A plastic cap closes the electronics end of a robot's wrist joint, and we need the seal under it. The aluminium housing is a barrel of 76 mm diameter, cut off at 22° to square, so its rim is an oval. The rim's flat land is 2.6 mm wide at the high side and about 3.3 mm at the low side, measured along its slope from the barrel's skin. The cap's face lies parallel to it.

Three M3 screws pull the cap down onto metal posts, which leave a gap of 1.35 mm between the two faces. The cap's wall is only 2 mm of ABS and mustn't bow between the screws. Keep out dust and splashing water (IP54). Caps come off for service, and the seal should come away with them. A lip on the cap passes just outside the barrel, so nothing may stick out. 9,000 a year.

With a thin cap and only three screws, the seal must be soft. Solid rubber would push the ABS up between them. Closed-cell foam yields easily and takes up no water.

The posts fix the gap at 1.35 mm, so thickness decides the squeeze. Foam of 2 mm is pressed by a third, which leaves some compression where the cap or the casting is a few tenths out.

A barrel of 76 mm cut at 22° has a rim of 76 / cos 22° = 82 mm by 76 mm, and the gasket's outside follows that oval exactly, clear of the cap's lip. It is 3.2 mm wide, so it covers nearly the whole land even at its widest, and has enough body to be handled and stuck to the cap.

It is flat, with no holes because the screws stand inside it, so a steel-rule die cuts it from sheet in one stroke.

The model, in FreeCAD:

```python
"""Small gasket."""

from math import cos, radians

import FreeCAD as App
import Part
from FreeCAD import Vector

r = 38
RIM_SLOPE = 22
GASKET_T = 2
GASKET_W = 3.2


def elliptic_disc(x_radius, y_radius):
    edge = Part.Ellipse(Vector(0, 0, 0), x_radius, y_radius).toShape()
    return Part.Face(Part.Wire([edge])).extrude(Vector(0, 0, GASKET_T))


outer = elliptic_disc(r / cos(radians(RIM_SLOPE)), r)
inner = elliptic_disc(r / cos(radians(RIM_SLOPE)) - GASKET_W, r - GASKET_W)

result = outer.cut(inner)
Part.show(result)
```
